The motor in our toy car needs a small gear on its shaft, 20,000 a year. It drives an acetal gear of 48 teeth, module 0.5, 20°, shifted by -0.3, and the reduction must be 4 to 1.

Measure from the motor's mounting face along the shaft. The shaft is 2.0 mm across and ends at 10 mm. From 5 mm to the end it has a flat 0.5 mm deep, which leaves a shoulder at 5 mm. A 3 mm mounting plate covers the face, and screw heads stand 1.5 mm above it. The driven gear's teeth lie from 6.5 to 8.5 mm and can wander 0.3 mm either way. Shaft centres vary from 15.0 to 15.2 mm. The motor turns at 3,500 rpm unloaded and stalls at 1.7 mN m. The gear is pushed on by thumb, runs dry and must not creep off.

With 48 teeth opposite, 4 to 1 means 12 teeth here. A standard 20° gear this small would be undercut at its roots; it needs a shift of at least (17 - 12)/17 = 0.29. I use 0.3, which also matches the large gear's -0.3.

The teeth are 5 mm wide. That is the length of the shaft's flat. The bore's lead-in slips 0.3 mm over the shoulder before it stops, so the teeth lie from 4.7 to 9.7 mm, 0.2 mm beyond the screw heads. They leave 1.8 mm on the motor's side of the driven teeth and 1.2 mm on the other for side play. The shoulder sets the position, so the child simply pushes until it stops.

The bore follows the shaft's flat, which carries the torque. Three ribs over the last 2.5 mm grip the shaft and stop the gear from creeping. The one on the flat is 0.04 mm tight, and the others are on a 1.92 mm circle. About 1.4 mm of material remains between the round bore and the tooth roots.

It is injection-moulded in PA6, tough enough for the ribs to crush without splitting, and a dry partner for acetal.

The model, in build123d:

```python
"""Pinion. z = 0 is its end toward the motor, 4.7 mm from the mounting face once pushed home; z points to the shaft's end."""

from math import acos, cos, pi, radians, sin, tan
from build123d import *

SIDES = (-1, 1)
BORE_D, LEAD_IN = 2.05, 0.3  # the bore only guides the 2 mm shaft
CREST_D, CRUSH_RIBS, CRUSH_ARC, CRUSH_RAMP = 1.92, 3, 18, 10  # narrow ribs in the bore grip the shaft 0.08 tight, and go on with a thumb's 25 to 30 N; arc and ramp in degrees
PINION_GRIP = 2.5
MODULE, PRESSURE_ANGLE, SHIFT, DEDENDUM = 0.5, 20, 0.3, 1.4  # it runs freely at centres of 14.85 to 15.25
PINION_THINNING = 0.05
PINION_TEETH, PINION_W = 12, 5
FLAT_DEPTH = 0.5
STANDING = (Align.CENTER, Align.CENTER, Align.MIN)


def shaft_bore(length, grip, flat=0):
    """The room for a 2 mm shaft, up from its mouth: a lead-in, a guide, and ramped ribs over the last of its length."""
    guide, crest, ribs_from = BORE_D / 2, CREST_D / 2, length - grip
    root = crest + LEAD_IN
    with BuildPart() as rib:
        with BuildSketch(Plane.XZ):
            Polygon((root, ribs_from - LEAD_IN / tan(radians(CRUSH_RAMP))), (root, length), (crest, length), (crest, ribs_from), align=None)
        revolve(axis=Axis.Z, revolution_arc=CRUSH_ARC)
    with BuildPart() as bore:
        Cylinder(guide, length, align=STANDING)
        with PolarLocations(0, CRUSH_RIBS, start_angle=-CRUSH_ARC / 2):
            add(rib.part, mode=Mode.SUBTRACT)
        if flat:  # the first rib moves in with the flat
            with Locations((guide - flat, 0, 0)):
                Box(BORE_D, BORE_D, length, align=(Align.MIN, Align.CENTER, Align.MIN), mode=Mode.SUBTRACT)
            with Locations(Location((-flat, 0), -CRUSH_ARC / 2)):
                add(rib.part, mode=Mode.SUBTRACT)
        Cone(guide + LEAD_IN, 0, guide + LEAD_IN, align=STANDING)
    return bore.part


def toothed(teeth, shift, thinning):
    """The face of an involute spur gear with rounded roots, and a tooth on +x."""
    pitch, alpha = MODULE * teeth / 2, radians(PRESSURE_ANGLE)
    base, tip, root = pitch * cos(alpha), pitch + MODULE * (1 + shift), pitch - MODULE * (DEDENDUM - shift)
    thickness = MODULE * (pi / 2 + 2 * shift * tan(alpha)) - thinning
    foot = root + 0.3 * MODULE
    start = max(base, foot)

    def flank(radius, k, side):
        roll = acos(base / max(radius, base))
        angle = 2 * pi * k / teeth + side * (thickness / 2 / pitch + tan(alpha) - alpha - tan(roll) + roll)
        return radius * cos(angle), radius * sin(angle)

    with BuildSketch() as face:
        with BuildLine():
            for k in range(teeth):
                for side in SIDES:
                    Spline([flank(start + (tip - start) * (i / 4) ** 1.5, k, side) for i in range(5)])
                    if foot < base:
                        Line(flank(foot, k, side), flank(base, k, side))
                RadiusArc(flank(tip, k, -1), flank(tip, k, 1), -tip)
                ThreePointArc(flank(foot, k, 1), flank(root, k + 0.5, 0), flank(foot, k + 1, -1))
        make_face()
    return face.sketch


with BuildPart() as pinion:
    extrude(toothed(PINION_TEETH, SHIFT, PINION_THINNING), amount=PINION_W, dir=(0, 0, 1))
    add(shaft_bore(PINION_W, PINION_GRIP, FLAT_DEPTH), mode=Mode.SUBTRACT)  # for the motor's D-cut shaft

result = pinion.part
```
